Fitters climb the back of a leaning machine leg on steps, each a level round bar, 24 mm thick and 300 mm long, held by two of these parts 80 mm either side of its middle. From the bar's axis the leg's flat face is 168 mm away horizontally, and it leans away from the climber by 15.5° as it rises; at the top step a ladder rung, also 24 mm thick, lies against the leg at the same height, its axis 156 mm from the bar's, and passes straight across both parts. A person may put 1.5 kN on the very end of the bar, which loads the nearer part with 2.2 kN; 120 are needed a year.

The lug is a short cantilever from the leg. It is laser-cut from 12 mm S235, with its root edge sloped at 15.5° so that it meets the leg without a gap. It tapers from 90 mm high at the leg to 50 mm at its free end, as the bending does.

The bar slides through a 24.2 mm hole and is welded there.

A round-ended notch, 26 mm high, is cut into the middle of the root and lets the rung pass with about 1 mm to spare. Only the top pair needs it, but with it in all six there is one part to cut and none to mix up. It costs little, because it lies where bending stress is lowest. Beside it the lug sees 2.2 kN × 142 mm on 13.9 cm³, about 22 MPa.

The model, in CadQuery:

```python
"""Step lug. About its step; it reaches back to the leaning leg, and is coped to pass the ladder's lowest rung."""

import cadquery as cq
from math import cos, radians, tan


def cosd(degrees):
    return cos(radians(degrees))


def tand(degrees):
    return tan(radians(degrees))


def rod(d):
    return {"type": "round", "d": d}


FLANGE_T = 20
GUSSET_T = 12
LEAN = 15.5
RUNG = rod(24)
TOE_ROOM = 150

off, half = (TOE_ROOM + RUNG["d"] / 2) / cosd(LEAN), 45
lug = (
    cq.Workplane("XY")
    .polyline([(25, -25), (25, 25), (-off - half * tand(LEAN), half), (-off + half * tand(LEAN), -half)])
    .close()
    .extrude(GUSSET_T / 2, both=True)
    .pushPoints([(0, 0)])
    .circle((RUNG["d"] + 0.2) / 2)
    .cutBlind(FLANGE_T, both=True)
    .pushPoints([(-off, 0)])
    .slot2D(2 * (RUNG["d"] + 2), RUNG["d"] + 2)
    .cutBlind(FLANGE_T, both=True)
)

result = lug
```
